A robot's cast base has a window in its side, 92 wide and 62 high, and this part closes it and carries the tool's connections: three round sockets, one of which feeds the spindle with 230 V, and three air unions. Measured from the window's centre, the base has M6 threads at 0 and ±55 across and ±39 up, in a flat field of 132 x 96 mm; between lies a sponge gasket, 2 mm thick and squeezed to 1.3, which pushes back with about 0.05 N/mm². Each socket has a 26 mm square flange, a 20 mm threaded tail, four M3 screws on a 20 mm square and a 22 mm shell behind; each union has an M10 thread, a 16 mm collar and a 16 mm nut. The place is dusty and gets hosed down, and 1,500 are needed a year.

The plate has to hold six fittings inside the window and keep the gasket squeezed between its screws.

It is 2.5 mm DC01 sheet, laser cut, tumbled and powder coated. The outline of 126 x 94 mm leaves 8 mm outside each screw's centre and a sealing strip of 16 to 17 mm round the window. Over the longest gap between screws, 78 mm, the gasket loads that strip with 0.85 N/mm. It bows about 0.1 mm, against 0.7 mm of squeeze.

The sockets stand in a row 15 mm above the centre, 28 mm apart, so their flanges clear each other by 2 mm. The outer shells end 39 mm from the centre, inside the window's 46. The unions stand 15 mm below the centre at 22 mm pitch, with 6 mm between collars. Holes are 20.4 mm for the tails, 3.4 for the M3 screws, 10.5 for the unions and 4 for an earth stud. All are plain cuts, so one laser program makes the shape.

The coat and the gasket part the plate from the base, and without an earth a loose wire could put 230 V on it. So the 4 mm hole, 38 mm beside the centre and 15 below, takes an M4 stud that points inward. It is pressed in before coating, and its thread and a 10 mm circle round it are masked, so that the lead's lug lies on bare metal. A lug 8 mm wide clears the next union's collar and the window's edge by 4 mm each. The harness's designer is asked for the lead to the base's earth screw, 2.5 mm² and 0.35 m long.

The model, in CadQuery:

```python
"""Side plate."""

import cadquery as cq

CLEARANCE = {3: 3.4, 4: 4.5, 5: 5.5, 6: 6.6, 8: 9, 10: 11, 12: 13.5, 16: 17.5}


def about(centre, spots):
    return [(centre[0] + u, centre[1] + v) for u, v in spots]


def grid(us, vs):
    return [(u, v) for u in us for v in vs]


SHEET = 2.5
SIGNAL_CUTOUT, SIGNAL_HOLES = 20.4, grid((-10, 10), (-10, 10))  # M23 flange socket
EARTH_HOLE = 4
SIDE_PLATE = (126, 94)
SIDE_EARTH_AT = (-38, -15)  # a pressed M4 stud, pointing inward; the metal round it stays bare
TOOL_SOCKETS, AIR_UNIONS, SIDE_PLATE_HOLES = grid((0, -28, 28), (15,)), grid((22, 0, -22), (-15,)), grid((-55, 0, 55), (-39, 39))
NOZZLE_HOLE = 10

result = (
    cq.Workplane("XY")
    .box(*SIDE_PLATE, SHEET, centered=(True, True, False))
    .edges("|Z").fillet(8)
    .faces(">Z").workplane(origin=(0, 0, SHEET))
    .pushPoints(SIDE_PLATE_HOLES).hole(CLEARANCE[6])
    .pushPoints(TOOL_SOCKETS).hole(SIGNAL_CUTOUT)
    .pushPoints(AIR_UNIONS).hole(NOZZLE_HOLE + 0.5)
    .pushPoints([s for at in TOOL_SOCKETS for s in about(at, SIGNAL_HOLES)]).hole(CLEARANCE[3])
    .pushPoints([SIDE_EARTH_AT]).hole(EARTH_HOLE)
)
```
